Our vacuum interrupter is an alumina tube closed at both ends by stainless steel cups. Steel and ceramic can't be joined directly: cooling from the brazing furnace, by some 750 K, the cup shrinks far more than the tube. Please design the ring that goes between them.

Take the tube's end face as datum. The tube is 94 mm outside and 84 mm inside, and its face is ground and metallised. The cup is 88 mm outside, of 2 mm sheet, and its open edge stands 4 mm off the face. It must centre itself on your ring during brazing, without a separate fixture.

The joint has to hold a vacuum below 0.01 Pa for the breaker's life. Air presses on the cup with 0.1 MPa x 6,080 mm² = 610 N. Contact forces are taken by the resin that is later cast round everything. With two rings per interrupter and three interrupters per breaker, we need 9,000 a year.

Steel shrinks by about 10 x 10⁻⁶ per kelvin more than alumina. Over 88 mm and 750 K that is 0.66 mm on the diameter, which would crack the ceramic if nothing gave way. So the ring is soft oxygen-free copper, which yields and also suits brazing in vacuum.

It stands on edge on the ceramic, 90 mm outside with a wall of only 1.5 mm, so that it bends rather than pulls at the metallised face. Between ceramic and cup, 4 mm of this wall stay free to yield. Air pressure loads it with just 610 N / 417 mm² = 1.5 MPa.

The upper 5 mm are bored out to 88.1 mm. The cup drops into this socket and rests on its step, which centres it and sets its height without a fixture. The gap of 0.05 mm all round draws in the braze over a long lap. The ring is 9 mm high, bored from drawn tube and parted off.

CAD program (build123d, mm):

```python
"""Seal ring. Soft copper, brazed on edge to the ceramic; it yields as the steel cup in its socket shrinks after brazing."""

from build123d import *

O = (0, 0)
RUNNING = 0.05
END_CUP_R = 44
SEAL_H, SEAL_R, SEAL_WALL, SEAL_SOCKET = 9, 45, 1.5, 5
ON_BASE = (Align.CENTER, Align.CENTER, Align.MIN)
CUT = Mode.SUBTRACT


def boss(d, z0, z1, at=O, mode=Mode.ADD):
    with Locations((*at, z0)):
        Cylinder(d / 2, z1 - z0, align=ON_BASE, mode=mode)


def holes(d, *places):
    with Locations(*places):
        Circle(d / 2, mode=CUT)


def tube(bore, outside, length):
    with BuildPart() as part:
        with BuildSketch():
            Circle(outside / 2)
            holes(bore, O)
        extrude(amount=length)
    return part.part


with BuildPart() as part:
    add(tube(2 * (SEAL_R - SEAL_WALL), 2 * SEAL_R, SEAL_H))
    boss(2 * (END_CUP_R + RUNNING), SEAL_H - SEAL_SOCKET, SEAL_H, mode=CUT)

result = part.part
```
